Four power chips on a motor amplifier board shed their heat through this part, which is also the handle for plugging the board in.

Datum: centre of the left spacer at the board's top; x right, y rearward, z up, in mm.
- Spacers: 6 diameter, 20 high, at x = 0 and 94.3. M3 x 30 screws clamp them, with 5.5 of board, washers and nut below.
- Chip tabs with pads press on the plane y = -8, from z = 3.7 to 20.2, over x = 1.6 to 96.4.
- Their M3 screws, at x = 11.7, 38.2, 62.2 and 86.3, z = 17.4, reach 4.6 past that plane; 0.5 N m.
- Parts up to 15 high stand on the board behind y = -3.
- Room: x -15 to 103, y up to 20, z 2 to 28 with screw heads.
- 8 W in air of 45 °C at 2 m/s; at most 90 °C.
- Hand load 100 N downward.
- At most 50 g; at 0 V with the tabs.
- 400 a year.

The part needs an upright face for the tabs, a roof that rests on the spacers, and open space behind. That is an angle. At 44 m a year it is sawn from stock 20 x 20 x 5 in 6063-T6, 109 long, and weighs about 43 g; a solid bar would weigh 118.

Of its 93 cm2 the pads cover 16. The other 77, at an assumed 25 W/m2K, give 8 / (25 x 0.0077) = 42 K, so 87 °C. That is only 3 K under the limit, and below about 23 W/m2K the bar would pass it, so the first one must be measured at 8 W.

As a handle the bar gets too hot: metal burns at a touch from about 65 °C, 22 K less. So its top carries a bought hot-surface label of PET, 40 x 15, stuck on between the spacer screws from x = 10 to 50; the serial and test labels sit to the right of it. It reads "Power off, wait 20 minutes", for the bar must cool before a hand takes hold of it, and a grip of 10 s burns from about 55 °C. Bar, chips and screws store about 55 J/K. In still air, at an assumed 10 W/m2K, they shed 10 x 0.0077 = 0.077 W/K, so the fall from 87 to 55 °C in air of 45 °C takes 55 / 0.077 x ln(42 / 10) = 1025 s, or 17 minutes.

Skimming 0.5 off the front makes it flat for the tabs and leaves 4.5 of thread, 1.5 diameters. The threads' upper edge lies 4.1 below the top, so a 5 mm roof would block the tap. A groove 8 wide in the inside corner leaves 3 there, lets the tap through and seats the spacers. The M3 x 30 screws then show 1.5 beyond their nuts. Their holes are 3.4.

The bar is anodised black with the threads masked, so the tab screws keep it at 0 V.

The model, in build123d:

```python
"""Heat sink bar. Origin: the upper front edge, at the left end."""

from build123d import *

M3 = 3
M3_FREE = 3.4
BRIDGES = [(x, 14.1) for x in (46.7, 73.2, 97.2, 121.3)]  # middle of the front lead row
BRIDGE_BACK = 9.7
TAB_HOLE_Z = 17.4
PAD_T = 0.3
BAR_X, BAR_L, BAR_SIDE = 25, 109, 20
BAR_WALL = 5  # stock angle, open over the parts behind the bridges
BAR_SKIM = 0.5  # milled off the front, so that the tabs lie flat
BAR_FRONT = BAR_WALL - BAR_SKIM  # 1.5 diameters of thread for the tab screws
GROOVE_W, GROOVE_WEB = 8, 3  # along the inside corner: it seats the pillars and lets the taps run through
BAR_Y = BRIDGES[0][1] + BRIDGE_BACK + PAD_T
PILLARS = [(x, BAR_Y + 8) for x in (35, 129.3)]
PILLAR_H = 20
BAR_TOP = PILLAR_H + GROOVE_WEB  # carries the hot-surface label, a piece of its own
BAR_TAPS = [(x - BAR_X, TAB_HOLE_Z - BAR_TOP) for x, _ in BRIDGES]
BAR_HOLES = [(x - BAR_X, y - BAR_Y) for x, y in PILLARS]

with BuildPart() as bar:
    with BuildSketch(Plane.YZ):
        Rectangle(BAR_SIDE - BAR_SKIM, BAR_WALL, align=(Align.MIN, Align.MAX))
        Rectangle(BAR_FRONT, BAR_SIDE, align=(Align.MIN, Align.MAX))
        with Locations((BAR_FRONT, -GROOVE_WEB)):
            Rectangle(GROOVE_W, BAR_WALL, align=(Align.MIN, Align.MAX), mode=Mode.SUBTRACT)
    extrude(amount=BAR_L)
    with Locations(BAR_HOLES):
        Hole(M3_FREE / 2)
    with Locations(Plane.XZ), Locations(BAR_TAPS):
        Hole(M3 / 2, BAR_FRONT)

result = bar.part
```
